The slider links a force tester's ball nut and guide blocks to the plate that carries its probe arm; 100 a year. Datum: the screw's axis at mid-height.
Four guide blocks, 32 mm wide, are centred at x = ±17, z = ±21.5, their faces 17.5 mm behind the axis, with M3 threads at ±12.5 and ±10 mm from each centre. The nut's body is 24 mm across and 21 mm long under a 40 mm flange, cut flat to 30 mm from front to back, with M4 screws on a 32 mm circle; it must find its own centre. The front plate seats 22 mm ahead, with M4 screws at x = ±40, z = 0 and ±30, and 4 mm dowels at (-40, 19) and (40, -19). A fixed cover, 67 mm wide, fills the space from 9.5 to 20 mm ahead, its inner face at 17.5. Column walls start level with the axis, 67 mm apart inside. A sensor flag's M3 screws go on the left face, 44 mm out, 5.5 mm ahead, at z = ±11. Buffers 446 mm apart must allow 364 mm of travel. The probe load is 490 N, 151 mm ahead.

The only way from the screw to the front plate is through the gap between cover and column walls, from 9.5 mm ahead to the axis. A bridge 6.5 mm thick passes there with 1.5 mm free on each side, and wings 9 mm thick turn forward round the cover.

The bridge's two necks are the weak section. Each is twisted by about 490 x 0.146 / 2 = 36 N m, which over 76 x 6.5 mm is about 35 MPa in shear, low for 6061. The 76 mm height is also inside the 82 mm that the buffers allow.

It is milled from the solid and anodised. The nut's seat is 24.5 mm, so the nut can shift 0.25 mm each way before it is tightened. The inner guide screws lie in line with the screw's bore and go in through 6 mm holes from the front, before the ball screw is fitted. A 2 mm shoulder on the back bears on the left guide blocks' sides and squares the slider to the rail.

CAD program (build123d, mm):

```python
"""Slider. Its wings reach round the cover. Origin: the screw's axis at half its length."""

import math
from build123d import *

LEFT = (-1, 0, 0)
RIGHT = (1, 0, 0)
FRONT = (0, -1, 0)
BACK = (0, 1, 0)
HANGING = (Align.CENTER, Align.CENTER, Align.MAX)


def pair(a, b):
    return [(-a, b), (a, b)]


def four(a, b, middle=0):
    return pair(a, middle - b) + pair(a, middle + b)


PITCH = {2.5: 0.45, 3: 0.5, 4: 0.7, 5: 0.8, 6: 1, 10: 1, 12: 1}  # M10 and M12 are fine threads
CLEARANCE = {2.5: 2.9, 3: 3.4, 4: 4.5, 5: 5.5, 6: 6.6}
COUNTERBORE = {3: (6, 3.5), 4: (8, 4.4), 5: (9.5, 5.5), 6: (11, 7)}  # diameter, depth
THREAD_DEPTH = {2.5: 5, 3: 8, 4: 11.5, 5: 13, 6: 12}  # blind holes
SHORT_M3 = 6
CHIP_ROOM = 3  # pitches drilled past the thread
DRILL_POINT = 140
EDGE, LEAD_IN = 0.5, 0.3
DOWEL_D = 4
DOWEL_DEPTH = 6
DOWEL_TIGHT = 3.98
REAM_STOCK, REAM_SHORT = 0.2, 0.5
SEAT_Y = 33.5
KEY_W = 19
RAIL_W = 15
RAIL_X = (KEY_W + RAIL_W) / 2
GUIDE_W = 32
GUIDE_H = 16
GUIDE_HOLES = four(12.5, 10)
GUIDES = four(RAIL_X, 21.5)
NUT_D = 24
NUT_PCD = 32


def bolt_square(pcd):
    return four(*[pcd / 2 * math.cos(math.radians(45))] * 2)


NUT_SCREWS = bolt_square(NUT_PCD)
SLIDER_W, SLIDER_L, WING_T, WING_Y = 88, 76, 9, -22
BRIDGE_FRONT, BRIDGE_BACK, BOSS_W, BOSS_Y, SLIDER_FOOT_W, SLIDER_BACK = -8, -1.5, 40, -16, 65, SEAT_Y - GUIDE_H
SCREW_PASSAGE, NUT_SEAT_DEPTH, INNER_SEAT = 14, 22, 2
NUT_PLAY = 0.5  # the nut floats in its seat until the screw, in both its bearings, has centred it
DATUM_X, DATUM_W, DATUM_H = GUIDE_W / 2 - RAIL_X, 1.7, 2  # a shoulder between the guide blocks bears on the left pair's reference sides
GUIDE_SCREWS = [(x + u, z + v) for x, z in GUIDES for u, v in GUIDE_HOLES]
OUTER_GUIDE_SCREWS = [p for p in GUIDE_SCREWS if abs(p[0]) > RAIL_X]
INNER_GUIDE_SCREWS = [p for p in GUIDE_SCREWS if abs(p[0]) < RAIL_X]
WING_SCREW_X, WING_SCREW_PITCH = 40, 30
WING_SCREWS = [p for k in (-1, 0, 1) for p in pair(WING_SCREW_X, k * WING_SCREW_PITCH)]
WING_DOWELS = [(-WING_SCREW_X, 19), (WING_SCREW_X, -19)]
FLAG_SCREWS = [(-5.5, -11), (-5.5, 11)]


def on_x(x, pattern):
    return [(x, y, z) for y, z in pattern]


def on_y(y, pattern):
    return [(x, y, z) for x, z in pattern]


def on_z(z, pattern):
    return [(x, y, z) for x, y in pattern]


def facing(way, points, origin=(0, 0, 0)):
    """A place at each point whose z axis points that way."""
    return [Plane(Vector(p) + Vector(origin), x_dir=BACK if way[0] else RIGHT, z_dir=way).location for p in points]


def mirrored(half):
    return [*half, *((-x, y) for x, y in reversed(half))]


def tap_drill(d):
    return round(d - PITCH[d], 2)


def drilled(d, depth):
    """A blind hole with the drill's point."""
    Cylinder(d / 2, depth, align=HANGING, mode=Mode.SUBTRACT)
    with Locations((0, 0, -depth)):
        Cone(0, d / 2, d / 2 / math.tan(math.radians(DRILL_POINT / 2)), align=HANGING, mode=Mode.SUBTRACT)


def bored(d, depth, lead_in=0):
    Cylinder(d / 2, depth, align=HANGING, mode=Mode.SUBTRACT)
    if lead_in:
        Cone(d / 2, d / 2 + lead_in, lead_in, align=HANGING, mode=Mode.SUBTRACT)


def tapped(d, depth=None, room=CHIP_ROOM):
    depth = depth or THREAD_DEPTH[d]
    drilled(tap_drill(d), depth + room * PITCH[d])
    bored(d, depth, LEAD_IN)


def counterbored(d, through, depth=None):
    bored(CLEARANCE[d], through)
    bored(COUNTERBORE[d][0], depth or COUNTERBORE[d][1], LEAD_IN)


def dowel_hole(d=DOWEL_TIGHT):
    drilled(DOWEL_D - REAM_STOCK, DOWEL_DEPTH + REAM_SHORT)
    bored(d, DOWEL_DEPTH, LEAD_IN)


wing = SLIDER_W / 2 - WING_T
with BuildPart() as slider:
    with BuildSketch():
        Polygon(*mirrored([(BOSS_W / 2, BOSS_Y), (BOSS_W / 2, BRIDGE_FRONT), (wing, BRIDGE_FRONT), (wing, WING_Y), (SLIDER_W / 2, WING_Y), (SLIDER_W / 2, BRIDGE_BACK), (SLIDER_FOOT_W / 2, BRIDGE_BACK), (SLIDER_FOOT_W / 2, SLIDER_BACK)]), align=None)
    extrude(amount=SLIDER_L / 2, both=True)
    with Locations((DATUM_X, SLIDER_BACK, 0)):
        Box(DATUM_W, DATUM_H, SLIDER_L, align=(Align.MIN, Align.MIN, Align.CENTER))
    chamfer(slider.edges().filter_by(Axis.Z).group_by(Axis.Y)[-1], LEAD_IN)
    with Locations((0, 0, SLIDER_L / 2)):
        bored(SCREW_PASSAGE, SLIDER_L)
        bored(NUT_D + NUT_PLAY, NUT_SEAT_DEPTH, EDGE)
    with Locations(on_z(SLIDER_L / 2, NUT_SCREWS)):
        tapped(4)
    with Locations(facing(FRONT, on_y(BRIDGE_FRONT, OUTER_GUIDE_SCREWS))):
        counterbored(3, SLIDER_BACK - BRIDGE_FRONT)
    with Locations(facing(FRONT, on_y(BOSS_Y, INNER_GUIDE_SCREWS))):
        counterbored(3, SLIDER_BACK - BOSS_Y, SLIDER_BACK - BOSS_Y - INNER_SEAT)
    with Locations(facing(FRONT, on_y(WING_Y, WING_SCREWS))):
        tapped(4)
    with Locations(facing(FRONT, on_y(WING_Y, WING_DOWELS))):
        dowel_hole()
    with Locations(facing(LEFT, on_x(-SLIDER_W / 2, FLAG_SCREWS))):
        tapped(3, SHORT_M3)

result = slider.part
```
